Face of a half-width 3U rack controller. It carries the display and key boards, and the whole 8 kg case hangs from it with its centre of mass 200 mm behind. Positions are from the panel's centre, seen from the front.
- Rack standard: outline 213 x 132 mm, M4 fixings at (±99, ±61.25).
- Case frame behind: M4 fixings at (±88, ±40) and (±17, 47.75).
- Display: bezel 96.8 x 39.5 centred at (-30, 0), reaching 0.6 mm into the panel; M3 supports at (-76.5/16.5, ±27.5).
- Key board: M3 supports at (27.5/74.5, ±35.5); 6.8 mm buttons at (60, 0 and ±18); 5 mm lamps at (34, ±7 and ±21).
- Both boards' front faces lie 10 mm behind the panel's front.
- An adhesive film will cover the middle, so nothing may stand proud there.
- Indoor use, 2,000 a year.

The panel is a flat plate, so punching and powder coating are enough. I take 3 mm 5052-H32 aluminium. The hanging case gives 16 N·m; over 122.5 mm between the rack holes that is 130 N, or 65 N for each lower screw, as the case's rear sinks and presses the panel's top against the rack. The nearest stud is 24 mm away, and even a strip 25 mm wide sees only about 40 MPa there.

Studs and standoffs are pressed in, which keeps the front flat for the film: six 4 mm holes for studs and eight 4.2 mm holes for standoffs.

The display window is 97.6 x 40.4 mm, some 0.4 mm clear round the bezel. Key holes of 7.6 mm leave 0.4 mm round each button, enough to stay free after coating. Lamp holes are 5.6 mm. The outer corners are rounded to 2 mm, and the rack holes are 4.5 mm.

The part in build123d (millimetres):

```python
"""Front panel, in the case's coordinates.

The origin is the middle of the case's lower rear edge, with z up. The panel's front faces +y at y = 403
and its centre is at x = 0, z = 55.75. Seen from the front, +x points left, so the brief's x is -x here.
"""

from build123d import *

L = 400
H = 110
CLINCH_D = 4.2  # shank of the pressed nuts and standoffs
TOP_HEAD = (7.6, 1.5)
PANEL, PANEL_T, PANEL_R, RACK_PITCH, RACK_HOLE = (213, 132), 3, 2, (198, 122.5), 4.5
PANEL_Z = (H + TOP_HEAD[1]) / 2  # case and top screws, 111.5 in all, pass between IEC 60297-3 rails 112 apart
STUD_PITCH = (176, 80)
TAB_STUDS = [(-17, 103.5), (17, 103.5)]  # take the top tab's pull when the case hangs in a rack
LCD_X, LCD_PITCH, LCD_WINDOW, KEY_HOLE, LAMP_HOLE = 30, (93, 55), (97.6, 40.4), 7.6, 5.6
KEYS, LAMPS = [(9, y) for y in (18, 0, -18)], [(-17, y) for y in (21, 7, -7, -21)]  # on the key board
PCB = 1.6
PANEL_POST = 10


def grid(xs, ys):
    return [(x, y) for x in xs for y in ys]


def corners(at, dx, dy):
    return grid((at[0] - dx / 2, at[0] + dx / 2), (at[1] - dy / 2, at[1] + dy / 2))


def rear(x, z, y=0):
    return Location((x, y, z), (90, 0, 0))


def front(x, z, y=L):
    return Location((x, y, z), (90, 180, 0))


def raised(seats, height):
    return [seat * Pos(0, 0, height) for seat in seats]


def on(place, points, z=0):
    return [place * Pos(x, y, z) for x, y in points]


KEYBOARD = dict(place=front(-51, PANEL_Z, L + PANEL_T - PANEL_POST - PCB), size=(56, 80), holes=corners((0, 0), 47, 71),
                plugs=dict(control=(0, -33), display=(0, 33)))
LCD = front(LCD_X, PANEL_Z, L + PANEL_T - PANEL_POST)
STUD_SEATS = [rear(*p, L) for p in corners((0, PANEL_Z), *STUD_PITCH) + TAB_STUDS]
PANEL_POSTS = [p * Rot(180, 0, 0) for p in on(KEYBOARD["place"], KEYBOARD["holes"], PCB + PANEL_POST) + on(LCD, corners((0, 0), *LCD_PITCH), PANEL_POST)]
KEY_SEATS, LAMP_SEATS = on(KEYBOARD["place"], KEYS, PCB), on(KEYBOARD["place"], LAMPS, PCB)


def holes(seats, d, reach=8):
    with Locations(*seats):
        Cylinder(d / 2, 2 * reach, mode=Mode.SUBTRACT)


with BuildPart() as panel:
    with BuildSketch(Plane.XZ.offset(-L)):
        with Locations((0, PANEL_Z)):
            RectangleRounded(*PANEL, PANEL_R)
            with GridLocations(*RACK_PITCH, 2, 2):
                Circle(RACK_HOLE / 2, mode=Mode.SUBTRACT)
        with Locations((LCD_X, PANEL_Z)):
            Rectangle(*LCD_WINDOW, mode=Mode.SUBTRACT)
    extrude(amount=-PANEL_T)
    holes(STUD_SEATS, 4)
    holes(PANEL_POSTS, CLINCH_D)
    holes(raised(KEY_SEATS, PANEL_POST), KEY_HOLE)
    holes(raised(LAMP_SEATS, PANEL_POST), LAMP_HOLE)

result = panel.part
```
